Lift for a 31 g indoor quadcopter comes from four small propellers on direct-drive motors. This one turns clockwise seen from above.

Datum: top face of the motor's cup, on the shaft axis, in mm.

- Shaft: 0.8 diameter, plain, ending 4.6 above the datum.
- Cup: 8.5 diameter; nothing may rub on it.
- Guard ring: 35.2 inside diameter. Grille underside 9.1 above the datum over the hub, falling to about 5 at radius 16.
- Duty: about 29,000 rpm in hover and 36,000 at full throttle, where the motor gives 0.53 mN·m.
- Thrust: at least 10 gf at full throttle.
- It strikes curtains and fingers, and must come off the shaft by hand for replacement.
- Two per craft, 600,000 a year.

PP bends when a blade strikes something, and it is light, so the propeller is moulded in it as one piece.

A diameter of 32 leaves 1.6 to the ring. Three blades put more area into that small disc than two would. The chord is widest, 6.6 or 5.8 seen from above, near mid-radius, and the twist flattens toward the tip. Blades are 0.85 thick at mid-chord and about 0.5 at the edges, so that they fill.

The hub starts 1.0 above the cup, which gives 3.6 of shaft in the bore. Three flats at 0.72 grip the 0.8 shaft. The shaft crushes the flats locally, so the small boss round it is hardly stretched. A cone at the mouth guides the shaft in.

The hub is cored from below between boss and skin, which thins its lower walls to under 1 mm and saves mass; the dome above stays solid. Thrust is still to be measured.

The model, in FreeCAD:

```python
"""Propeller CW. The shaft's axis is the z axis; the datum, the top face of the motor's cup, lies at z = 20.4."""

import math
import FreeCAD as App
import Part
from FreeCAD import Vector

WALL = 0.9
FLOOR_Z = 18
TOP_Z = 26
PROP_R, HUB_R, TIP_CORNER = 16, 3.1, 0.7
BLADE = [(1.4, -2.3, 2.2), (4.3, -2.15, 3.25), (7.3, -2.1, 3.7), (10.3, -2.15, 3.3), (13.3, -2.3, 2.45), (16.3, -2.45, 1.1)]
TWIST = [(24.4, 2.6), (24.6, 3), (24.6, 3.1), (24.3, 2.2), (24.05, 1.5), (23.75, 0.9)]
CAMBER, BLADE_TRIM = 0.05, 0.25
BLADE_T, BLADE_EDGE_T = 0.85, 0.45  # thick enough to fill
HUB_Z, HUB_H, DOME_H, HUB_BOSS_R, HUB_ROOM_H, PROP_PRESS, PROP_RELIEF = 21.4, 3, 2.6, 1.2, 3, 0.08, 0.06
MOTOR_L = 15
MOTOR_Z = 4.5
BUSH_H = 0.5
SHAFT_D = 0.8
SHAFT_L = 5
SHAFT_END = MOTOR_L + BUSH_H + SHAFT_L
PROP_BORE_L = MOTOR_Z + SHAFT_END - HUB_Z
Z_AXIS = Vector(0, 0, 1)


def blade_sheet():
    """The twisted, cambered sheet that a blade is trimmed from."""
    sections = []
    for (r, lead, trail), (top, fall) in zip(BLADE, TWIST):
        more = BLADE_TRIM * fall / (trail - lead)
        line = [(lead - BLADE_TRIM, top + more), ((lead + trail) / 2, top - fall / 2 + CAMBER * (trail - lead)), (trail + BLADE_TRIM, top - fall - more)]
        steep = math.hypot(1, fall / (trail - lead))
        upper, lower = ([Vector(r, y, z + side * steep * t / 2) for (y, z), t in zip(line, (BLADE_EDGE_T, BLADE_T, BLADE_EDGE_T))] for side in (1, -1))
        sections.append(Part.Wire([
            Part.Arc(*upper).toShape(),
            Part.LineSegment(upper[2], lower[2]).toShape(),
            Part.Arc(*reversed(lower)).toShape(),
            Part.LineSegment(lower[0], upper[0]).toShape(),
        ]))
    return Part.makeLoft(sections, True, False, False, 8)


def blade_edge(points, side):
    """A long edge of the blade's plan, the rounded corner at its tip, and the corner's end on the tip circle.

    The blade lies to the left of the edge if side is 1, to the right if it is -1.
    """
    curve = Part.BSplineCurve()
    curve.interpolate(points)
    edge = curve.toShape()
    start = edge.FirstParameter
    low, high = start, edge.LastParameter
    # The corner's centre lies TIP_CORNER inside both the edge and the tip circle
    for _ in range(50):
        u = (low + high) / 2
        touch, along = edge.valueAt(u), edge.tangentAt(u)
        centre = touch + Vector(-along.y, along.x, 0) * (side * TIP_CORNER)
        if math.hypot(centre.x, centre.y) < PROP_R - TIP_CORNER:
            low = u
        else:
            high = u
    scale = PROP_R / (PROP_R - TIP_CORNER)
    end = Vector(centre.x * scale, centre.y * scale, FLOOR_Z)
    outward = (touch - centre) + (end - centre)
    outward.normalize()
    corner = Part.Arc(touch, centre + outward * TIP_CORNER, end).toShape()
    return curve.toShape(start, u), corner, end


def make_blade():
    lead, lead_corner, lead_end = blade_edge([Vector(r, y, FLOOR_Z) for r, y, _ in BLADE], 1)
    trail, trail_corner, trail_end = blade_edge([Vector(r, y, FLOOR_Z) for r, _, y in BLADE], -1)
    tip = Part.Arc(lead_end, Vector(PROP_R, 0, FLOOR_Z), trail_end).toShape()
    r, lead_y, trail_y = BLADE[0]
    root = Part.LineSegment(Vector(r, trail_y, FLOOR_Z), Vector(r, lead_y, FLOOR_Z)).toShape()
    plan = Part.Face(Part.Wire([lead, lead_corner, tip, trail_corner, trail, root]))
    return plan.extrude(Vector(0, 0, TOP_Z - FLOOR_Z)).common(blade_sheet())


def make_hub():
    middle, top = Vector(0, 0, HUB_Z + HUB_H), Vector(0, 0, HUB_Z + HUB_H + DOME_H)
    rim = Vector(HUB_R, 0, HUB_Z + HUB_H)
    dome = Part.Ellipse(rim, top, middle).toShape(0, math.pi / 2)
    sides = Part.makePolygon([top, Vector(0, 0, HUB_Z), Vector(HUB_R, 0, HUB_Z), rim])
    profile = Part.Face(Part.Wire(sides.Edges + [dome]))
    # The seam lies between two blades
    return profile.rotated(Vector(), Z_AXIS, 60).revolve(Vector(), Z_AXIS, 360)


def make_propeller_cw():
    """Turns clockwise seen from above: the straight edge leads."""
    blade = make_blade()
    propeller = make_hub().fuse([blade.rotated(Vector(), Z_AXIS, angle) for angle in (0, 120, 240)]).removeSplitter()

    base = Vector(0, 0, HUB_Z)
    room, bore = HUB_R - WALL, (SHAFT_D + PROP_RELIEF) / 2
    hollow = Part.makeCone(room + 0.05, room - 0.05, HUB_ROOM_H, base)
    boss = Part.makeCone(HUB_BOSS_R - 0.05, HUB_BOSS_R + 0.05, HUB_ROOM_H, base)
    propeller = propeller.cut(hollow.cut(boss))

    # The shaft crushes three flats in the bore, so the boss round it is hardly stretched
    corner_r = (SHAFT_D - PROP_PRESS) / 2 / math.cos(math.pi / 3)
    corners = [Vector(corner_r * math.cos(a), corner_r * math.sin(a), HUB_Z) for a in (0, 2 * math.pi / 3, 4 * math.pi / 3)]
    flats = Part.Face(Part.makePolygon(corners + corners[:1])).extrude(Vector(0, 0, PROP_BORE_L))
    shaft_hole = Part.makeCylinder(bore, PROP_BORE_L, base).rotated(Vector(), Z_AXIS, 180).common(flats)
    propeller = propeller.cut(shaft_hole)
    propeller = propeller.cut(Part.makeCone(bore + 0.15, bore - 0.15, 0.5, base))
    return propeller.removeSplitter()


result = make_propeller_cw()
Part.show(result)
```
